A rocket's copper liner has open cooling channels round its waist. This part closes them, so that methane stays in the channels. Heights are from the throat's plane, sizes over the liner's rib tops.

- Throat: 70 across, in a bend of 19 radius.
- Above: a cone of 40° half angle that reaches 134 across at 45.
- Below: a cone of 35° half angle, then a hollow of 16 radius out to a flange 126 across at −34.
- A 1 mm sleeve of 134 bore comes down from above and ends at 38. It must join on without a leak.
- A jacket of 141 bore surrounds everything. Warm gas flows back up between it and this part.
- The assembly is furnace-brazed.
- Four pieces a year, two to an engine.

The waist is 70 mm across, between ends of 126 and 134, so no whole ring can pass over it. The part is therefore one half of a ring, and two meet round the liner.

I turn a complete ring from 316, which brazes well and stands cold methane, and then mill one half away. Sawing it in two would lose the kerf and leave a gap at the joint. Each half stops 0.03 mm short of the middle, for the braze.

The inside follows the rib tops with the same 0.03 mm gap, so that every rib can be brazed. The wall is about 2 mm thick, which leaves the returning gas a wide way round the waist.

At the top the outside widens to a 6 mm high rim, just under 134 mm across. The sleeve slides over it and makes a lap joint. A 3 mm fillet eases the corner below the rim. At the bottom the shell ends on the liner's flange.

The part in build123d (millimetres):

```python
"""Throat shell. The throat's plane, from which the brief's heights run, lies at z = -283."""

from functools import cache
from math import cos, radians, sin, tan
from build123d import *

CHAMBER_BORE = 116
THROAT_D = 58
THROAT_Z = -283
THROAT_BEND = 25
CONVERGENT = 40
DIVERGENT = 35
HOT_WALL = 2
BARREL_CHANNEL = 7
THROAT_CHANNEL = 4
SAW_R, SAW_STOP_Z = 20, -301  # the channels run out on the saw's arc
THROAT_SHELL_T = 2
LAP = 6


def half_section(outline):
    """The face of a turned outline of (radius, z); a third number is the radius of the arc that leads to that point."""
    with BuildSketch(Plane.XZ) as section:
        with BuildLine():
            for start, end in zip(outline, [*outline[1:], outline[0]]):
                if len(end) == 3:
                    RadiusArc(start[:2], end[:2], end[2])
                else:
                    Line(start[:2], end)
        make_face()
    return section.sketch


BRAZE_GAP = 0.03
FLOOR_R = CHAMBER_BORE / 2 + HOT_WALL
SLEEVE_R = FLOOR_R + BARREL_CHANNEL
LINER_R = SLEEVE_R - BRAZE_GAP
RIB_TOP = HOT_WALL + THROAT_CHANNEL


def throat_end(out, side):
    """Where the throat's bend meets the cone above (1) or below it (-1), out from the hot wall."""
    slope = radians(CONVERGENT if side > 0 else DIVERGENT)
    return THROAT_D / 2 + THROAT_BEND - (THROAT_BEND - out) * cos(slope), THROAT_Z + side * (THROAT_BEND - out) * sin(slope)


def cone_r(z, out):
    r, end = throat_end(out, 1 if z > THROAT_Z else -1)
    return r + abs(z - end) * tan(radians(CONVERGENT if z > THROAT_Z else DIVERGENT))


def cone_z(r, out):
    """On the upper cone."""
    start, z = throat_end(out, 1)
    return z + (r - start) / tan(radians(CONVERGENT))


def throat(out):
    return [throat_end(out, -1), (*throat_end(out, 1), THROAT_BEND - out)]


SAW_STOP_R = cone_r(SAW_STOP_Z, HOT_WALL + SAW_R)


def run_out(out):
    """From the rim of the liner's flange into the lower cone."""
    bend, slope = SAW_R + HOT_WALL - out, radians(DIVERGENT)
    return [(SAW_STOP_R, SAW_STOP_Z - bend), (SAW_STOP_R - bend * cos(slope), SAW_STOP_Z - bend * sin(slope), bend)]


def backward(outline):
    return [outline[-1][:2], *[(*a[:2], *[-r for r in b[2:]]) for a, b in list(zip(outline, outline[1:]))[::-1]]]


SHELL_IN, SHELL_OUT = RIB_TOP + BRAZE_GAP, RIB_TOP + THROAT_SHELL_T
SHELL_TIP = cone_z(LINER_R - 1, SHELL_IN)
SLEEVE_END = SHELL_TIP - LAP
THROAT_SHELL_INSIDE = [*run_out(SHELL_IN), *throat(SHELL_IN), (LINER_R - 1, SHELL_TIP)]
SHELL_CORNER, SHELL_FILLET = cone_r(SLEEVE_END, SHELL_OUT), 3
SHELL_BLEND = SHELL_FILLET * tan(radians(90 - CONVERGENT) / 2)
SHELL_BLEND_Z = SLEEVE_END - SHELL_BLEND * cos(radians(CONVERGENT))
THROAT_SHELL_WAIST = [*run_out(SHELL_OUT), *throat(SHELL_OUT), (cone_r(SHELL_BLEND_Z, SHELL_OUT), SHELL_BLEND_Z), (SHELL_CORNER + SHELL_BLEND, SLEEVE_END, SHELL_FILLET), (LINER_R, SLEEVE_END)]


@cache
def make_throat_shell():
    """One half, toward +y. The two close the channels round the waist."""
    with BuildPart() as shell:
        revolve(half_section([*THROAT_SHELL_WAIST, (LINER_R, SHELL_TIP), *backward(THROAT_SHELL_INSIDE)]), Axis.Z)
        split(bisect_by=Plane.ZX.offset(BRAZE_GAP))
    return shell.part


result = make_throat_shell()
```
